In a hollow robot joint, this piece fixes the gear's flexible cup to the output and carries the output's angle back to an encoder behind the motor. z = 0 is the housing's mouth, with z toward the motor.

- Output flange: bore Ø32, z −4.5 to 6.5.
- Main bearing's inner ring: bore Ø32, z 6.5 to 30.5, with eight M10 threads on a 50 mm circle in its rear face.
- Cup's boss: Ø64, bore Ø32, z 30.5 to 35.5, with matching Ø11 holes. It must be clamped to the ring.
- Rotor shaft: from z = 59, bore Ø34, turning round this piece at 2,000 rpm.
- Ball bearing in that shaft: bore 30, z 143 to 150; it must be free to slide.
- Encoder ring, bonded: bore 30.02, z 150.5 to 153.
- Inside: a Ø14 bundle of hose and wires with a thin liner; keep 20 mm free.
- Torque through the clamped joint: 800 N·m.
- 120 a year.

Friction under the clamped boss has to carry 800 N·m. Eight class 12.9 M10 screws at about 51.4 kN each give 8 × 51.4 kN × 0.15 × 25 mm = 1,540 N·m. Their heads then press on a ring of only π/4 × (16² − 11²) = 106 mm², which is 485 MPa. So the piece is turned from quenched and tempered 42CrMo4, with a yield of 650 MPa or more.

The clamping flange is Ø68 and 6 mm thick. In front of it a Ø31.98 pilot, 40 mm long, centres cup, bearing ring and output flange on one diameter. Behind it the tube carries only the encoder, so its wall is 2.65 mm. At Ø30.3 it clears the spinning shaft by 1.85 mm.

The last stretch drops to Ø29.98, so that the bearing slides, with 0.5 mm of end play before the shoulder. A 25 mm bore leaves the lines room beside their liner. Eight drilled holes and blackening complete it.

The model, in FreeCAD:

```python
"""Output tube 40."""

import math
import FreeCAD as App
import Part
from FreeCAD import Vector

EDGE = 0.5  # usual lead-in on a turned edge; this piece takes 0.6 of it, 0.3
SEAT = 0.02
BEARING_PLAY = 0.02
FLOAT = 0.5
CLEAR = {3: 3.4, 4: 4.5, 5: 5.5, 6: 6.6, 8: 9, 10: 11, 12: 13.5}
CAP_HEAD = {3: 5.5, 4: 7, 5: 8.5, 6: 10, 8: 13, 10: 16, 12: 18}  # ISO 4762
BOSS_SCREWS = 8

seal_w, bearing_w, plate_t = 6, 24, 11
cup_l, spline_w = 28.5, 17
boss_t, boss_bore, boss_pcd, boss_screw = 5, 32, 50, (10, 25)
clamp_t, tube_bore = 6, 25
stack, turns = 28, 6.5
rotor_bearing, tube_bearing = (50, 65, 7), (30, 42, 7)
brake = (100, 16, 8, 15)  # diameter, length, N m and watts

# z runs from the housing's mouth, on the output side, toward the lid.
z_bearing = seal_w + 0.5
z_case = z_bearing + bearing_w
z_spline = z_case + cup_l
z_carrier = z_spline + spline_w
z_front = z_carrier + 2
z_web = z_front + rotor_bearing[2]
z_stack = z_web + 1 + turns
z_magnets = z_stack + stack + 1
z_brake = z_magnets + 1
z_back = z_brake + brake[1]
z_rear = z_back + 0.5
z_lip = z_rear + rotor_bearing[2]
z_shaft = z_lip + 4
z_ring = z_shaft + 3
z_plate = z_bearing - plate_t
z_clamp, clamp_d = z_case + boss_t + clamp_t, boss_pcd + CAP_HEAD[boss_screw[0]] + 2


def cos(angle):
    return math.cos(math.radians(angle))


def sin(angle):
    return math.sin(math.radians(angle))


def circle_of(pcd, count, start=0):
    """The points of a bolt circle."""
    return [(pcd / 2 * cos(start + 360 * k / count), pcd / 2 * sin(start + 360 * k / count)) for k in range(count)]


def broken(outline, edge=EDGE):
    """A turned outline of (d, z), counter-clockwise, with its outer corners chamfered."""
    points = []
    for before, here, after in zip(outline[-1:] + outline[:-1], outline, outline[1:] + outline[:1]):
        a, b = (Vector((q[0] - p[0]) / 2, q[1] - p[1], 0) for p, q in ((before, here), (here, after)))
        cut = min(edge, 0.4 * a.Length, 0.4 * b.Length)
        a.normalize()
        b.normalize()
        if a.cross(b).z > 0.95:
            points += [(here[0] + 2 * step.x, here[1] + step.y) for step in (a * -cut, b * cut)]
        else:
            points.append(here)
    return points


def section(outline):
    """Half the section of a turned piece."""
    points = [Vector(d / 2, 0, z) for d, z in outline]
    return Part.Face(Part.makePolygon(points + points[:1]))


def output_tube_outline():
    pilot, body, seat = boss_bore - SEAT, tube_bearing[0] + 0.3, tube_bearing[0] - BEARING_PLAY
    z_boss, z_seat = z_case + boss_t, z_shaft - tube_bearing[2] - FLOAT
    return broken([(tube_bore, z_plate), (pilot, z_plate), (pilot, z_boss), (clamp_d, z_boss), (clamp_d, z_clamp), (body, z_clamp),
                   (body, z_seat - 1), (seat, z_seat), (seat, z_ring), (tube_bore, z_ring)], EDGE * 0.6)


def make_output_tube():
    """Clamps the flexspline, keeps the cables off the rotor shaft, and takes the output's angle back to its encoder.
    Its steel is quenched and tempered to a yield of 650 MPa or more, for the 485 MPa under the screws' heads."""
    tube = section(output_tube_outline()).revolve(Vector(0, 0, 0), Vector(0, 0, 1), 360)
    holes = [Part.makeCylinder(CLEAR[boss_screw[0]] / 2, clamp_t + 2, Vector(x, y, z_clamp - clamp_t - 1))
             for x, y in circle_of(boss_pcd, BOSS_SCREWS)]
    return tube.cut(holes)


result = make_output_tube()
Part.show(result)
```
